- Job: joins one folding arm of a quadcopter to the corner of its hub, and lets the arm's wires through.
- Datum: hub centre at the block's underside; x runs out along the arm, z up.
- Hub plates lie at z = 0 and 60, each with two 3.4 mm holes at (90, ±23).
- Arm axis: starts at z = 24.5 and rises 4 degrees. The hinge fork seats 128 mm along it, with an 18 mm pilot and four M4 threads on a 25 mm circle, the first 65 degrees from horizontal.
- Leg bracket below: four M3 screws at x = 97 and 120, y = ±11.5.
- Two hub walls at 45 degrees: inner faces 85.5 mm from the centre, M3 screws 47 mm from each wall's middle, at z = 17, 30 and 43.
- Wires need room for a bow 20 mm deep behind the fork.
- Load: 38 N of thrust 504 mm out; 30 N m from knocks.
- 480 a year, used outdoors.

Faces at three different angles must agree closely here, because an error at the fork moves the rotor. That calls for a block milled from 6061-T6, with its nose cut on an angle plate at the arm's 4 degrees.

The nose is 44 mm wide. A 4.5 mm front wall takes the fork's pilot and screws. At 30 N m the most loaded M4 pulls 30,000 x 11.3 / 312.5 = 1.1 kN, well within an M4's strength.

Behind that wall the block is hollow, 40 mm wide and 51.5 mm high, which gives the wires their bow and leaves 2 mm side walls. The room's corners have an 8.5 mm radius, so its floor stays flat as far out as the leg screws. A window in the floor and a notch in the roof, under the top plate, take out more weight.

Two wings reach sideways to carry the hub walls, with M3 threads 6.5 mm deep.

The model, in CadQuery:

```python
"""Root block."""

from math import cos, radians, sin, sqrt
import cadquery as cq


def polar(radius, angle):
    return radius * cos(radians(angle)), radius * sin(radians(angle))


def ring_of(diameter, count, first=0):
    return [polar(diameter / 2, first + 360 * k / count) for k in range(count)]


PITCH = {2: 0.4, 2.5: 0.45, 3: 0.5, 4: 0.7, 10: 1}  # metric threads; M10 is the fine one
CLEAR = {2: 2.4, 2.5: 2.9, 3: 3.4, 4: 4.5}  # ISO 273 medium
M3_DEPTH = 7.5  # of blind threads
HUB_Z, HUB_HALF, HUB_INSIDE = 363, 88, 60
PLATE = 1.5
FLOOR_Z = HUB_Z + PLATE
WALL = 2.5
WALL_SCREW_X = 47
WALL_SCREW_Z = (17, 30, 43)
BLOCK_WIDTH, BLOCK_BACK, BLOCK_NECK, BLOCK_NOSE, BLOCK_TOE = 44, 84, 104, 128, 130
BLOCK_TOP, BLOCK_SHOULDER, BLOCK_EDGE = 27, 12, 6
BLOCK_WING, BLOCK_FILLET, WING_THREAD = 42, 6.5, 6.5
BLOCK_ROOM, BLOCK_FRONT = (40, -27, 24.5), 4.5  # width, floor and ceiling about the arm's axis; front wall
BLOCK_WINDOW, BLOCK_WINDOW_X, BLOCK_FLOOR = (34, 16), 104, 8  # lightens the floor
BLOCK_NOTCH, BLOCK_NOTCH_X = (30, 32), 85  # lightens the roof, under the top plate
BLOCK_SCREWS = [(90, -23), (90, 23)]
ARM_Z = 389
DIHEDRAL = 4
CANT = 20  # the fold pin leans so that the arm passes its leg
FORK_PILOT = 18
FORK_BOLTS = ring_of(25, 4, 45)
BRACKET_SCREWS = [(x, y) for x in (97, 120) for y in (-11.5, 11.5)]
ALONG_X = cq.Location(cq.Plane.named("YZ"))
ARM_IN_BLOCK = cq.Location((0, 0, ARM_Z - FLOOR_Z), (0, 1, 0), -DIHEDRAL)


def tapped(d, depth):
    """A blind thread down from the origin, with its core hole two pitches deeper and the drill's point."""
    core, floor = (d - PITCH[d]) / 2, -depth - 2 * PITCH[d]
    return (
        cq.Workplane("XZ")
        .polyline([(0, floor - 0.6 * core), (core, floor), (core, -depth), (d / 2, -depth), (d / 2, 0), (0, 0)])
        .close()
        .revolve(360, (0, 0, 0), (0, 1, 0))
        .val()
    )


def block_plan():
    """The root block from above: a nose along the arm, and two wings that carry the hub's walls."""
    half, face = BLOCK_WIDTH / 2, (HUB_HALF - WALL) * sqrt(2)
    wing = BLOCK_WING * sqrt(2)
    side = [(BLOCK_TOE + 1, half), (face - half, half), ((face + wing) / 2, (face - wing) / 2), (BLOCK_BACK, BLOCK_BACK - wing)]
    return (
        cq.Workplane("XY")
        .polyline(side + [(x, -y) for x, y in side[::-1]])
        .close()
        .extrude(HUB_INSIDE)
        .edges("|Z")
        .filter(lambda e: abs(e.Center().x - side[1][0]) < 0.01)
        .fillet(BLOCK_FILLET)
    )


def block_nose():
    """The nose along the arm, with its round shoulders; it runs on below the block."""
    height, back = HUB_INSIDE + 10, 40
    return (
        cq.Workplane("YZ", origin=(BLOCK_NECK, 0, BLOCK_TOP - height / 2))
        .rect(BLOCK_WIDTH, height)
        .extrude(BLOCK_NOSE - BLOCK_NECK)
        .edges("|X and >Z")
        .fillet(BLOCK_SHOULDER)
        .faces(">X")
        .edges("not <Z")
        .fillet(BLOCK_EDGE)
        .union(
            cq.Workplane("XY", origin=(BLOCK_NECK - back, 0, 0))
            .box(back, 100, 100, centered=(False, True, True))
        )
    )


def block_room():
    width, floor, ceiling = BLOCK_ROOM
    return (
        cq.Workplane("YZ", origin=(BLOCK_NOSE - BLOCK_FRONT, 0, (floor + ceiling) / 2))
        .rect(width, ceiling - floor)
        .extrude(-50)
        .edges("|X")
        .fillet(8.5)
    )


def block_window(size, x, z):
    return (
        cq.Workplane("XY", origin=(x, 0, z))
        .rect(*size)
        .extrude(BLOCK_FLOOR)
        .edges("|Z")
        .fillet(5.5)
    )


WING_SCREWS = [
    cq.Location((0, 0, 0), (0, 0, 1), 45 * way) * cq.Location((HUB_HALF - WALL, -way * WALL_SCREW_X, z)) * ALONG_X
    for way in (-1, 1)
    for z in WALL_SCREW_Z
]

# the nose lies along X here, and is tilted with the arm below
nose = (
    block_nose()
    .cut(block_room())
    .copyWorkplane(cq.Workplane("YZ", origin=(BLOCK_NOSE, 0, 0)))
    .transformed(rotate=(0, 0, CANT))
    .cskHole(FORK_PILOT, FORK_PILOT + 0.6, 90, BLOCK_FRONT)
    .pushPoints(FORK_BOLTS)
    .hole(CLEAR[4], BLOCK_FRONT)
)

block = (
    block_plan()
    .intersect(nose.val().moved(ARM_IN_BLOCK))
    .cut(cq.Workplane("XY").pushPoints(BRACKET_SCREWS).circle(3 / 2).extrude(BLOCK_FLOOR))
    .cut(block_window(BLOCK_WINDOW, BLOCK_WINDOW_X, 0))
    .cut(block_window(BLOCK_NOTCH, BLOCK_NOTCH_X, HUB_INSIDE - BLOCK_FLOOR))
)
for x, y in BLOCK_SCREWS:
    block = block.cut(tapped(3, M3_DEPTH).moved(cq.Location((x, y, HUB_INSIDE))))
    block = block.cut(tapped(3, M3_DEPTH).moved(cq.Location((x, y, 0), (1, 0, 0), 180)))
for place in WING_SCREWS:
    block = block.cut(tapped(3, WING_THREAD).moved(place))

result = block
```
